- Service staff turn this ring to correct a pipette's volume. It is the upper rest of a spring-loaded sleeve that marks the end of the measured stroke.
- Datum: the sleeve's top face at the nominal setting, a ring 14.1 to 16.4 mm across. It pushes up with 13 N until the thumb presses it down, and must rest on a hard face.
- The handle's bore is 16.85 mm across at the datum and widens slightly to 2.5 mm above it. From 3.2 to 10.5 mm above, it has a 19 mm thread of 1 mm pitch.
- A plunger stem, 13.6 mm across at its head and tapering to 13.1 mm, slides through the middle.
- Adjustment: half a turn each way. Each piston displaces 8.04 µl per mm.
- The setting must hold in use, without glue. An O-ring of 15 x 1 mm is available.
- It is turned from above with a pin key, with the stem in place.
- Wiped with 70 % ethanol.
- Quantity: 20,000 a year.

Half a turn on the 1 mm pitch moves the sleeve's rest by 0.5 mm, which is 0.5 x 8.04 = 4 µl. The only steady load is the sleeve's 13 N, so an acetal moulding with 6 mm of thread carries it.

Below the thread a 16.5 mm spigot reaches 4.2 mm down to the sleeve. The O-ring sits in a groove round this spigot, 15.3 mm across at its floor. The handle's bore leaves it 0.8 mm of room, so the 1 mm cord is squeezed by 20 % and its friction holds the setting.

The groove has a wall on both sides. It carries the ring up and down with the nut, and the 1 mm flank below keeps the sleeve on acetal and never on rubber.

The bore is 13.6 mm at the foot and 13.9 mm at the top, and the stem slides in it. Four notches in the top face, 2 mm wide and 1.5 mm deep, reach out beyond the stem, where a key can enter them.

Two splits in the mould form the thread and the groove.

The model, in build123d:

```python
"""Calibration nut. z points up from the foot of its thread, 4.2 mm above the datum."""

from build123d import *

KNOB_R = 6.8
CAL_H = 6
CAL_D = 19
CAL_SPIGOT = 4.2
LOCK_BORE = 15
LOCK_ROOM = 1.4
LOCK_FLANK = 1


def outline(points, plane=Plane.XY):
    clockwise = sum((b[0] - a[0]) * (b[1] + a[1]) for a, b in zip(points, [*points[1:], points[0]])) > 0
    with BuildSketch(plane) as sketch:
        Polygon(*(points[::-1] if clockwise else points), align=None)
    return sketch.sketch


def turned(points, mode=Mode.ADD):
    """Revolves (radius, z) about z."""
    return revolve(outline(points, Plane.XZ), Axis.Z, mode=mode)


CUT = Mode.SUBTRACT

seat, land, groove = LOCK_BORE / 2 + 0.15, 8.25, LOCK_FLANK - CAL_SPIGOT
with BuildPart() as nut:
    turned([(KNOB_R, -CAL_SPIGOT), (land, -CAL_SPIGOT), (land, groove), (seat, groove), (seat, groove + LOCK_ROOM), (land, groove + LOCK_ROOM),
            (land, 0), (CAL_D / 2, 0), (CAL_D / 2, CAL_H), (KNOB_R + 0.15, CAL_H)])
    with Locations((0, 0, CAL_H)), PolarLocations(KNOB_R + 0.3, 4):
        Box(1.6, 2, 3, mode=CUT)  # notches for the calibration key

result = nut.part
```
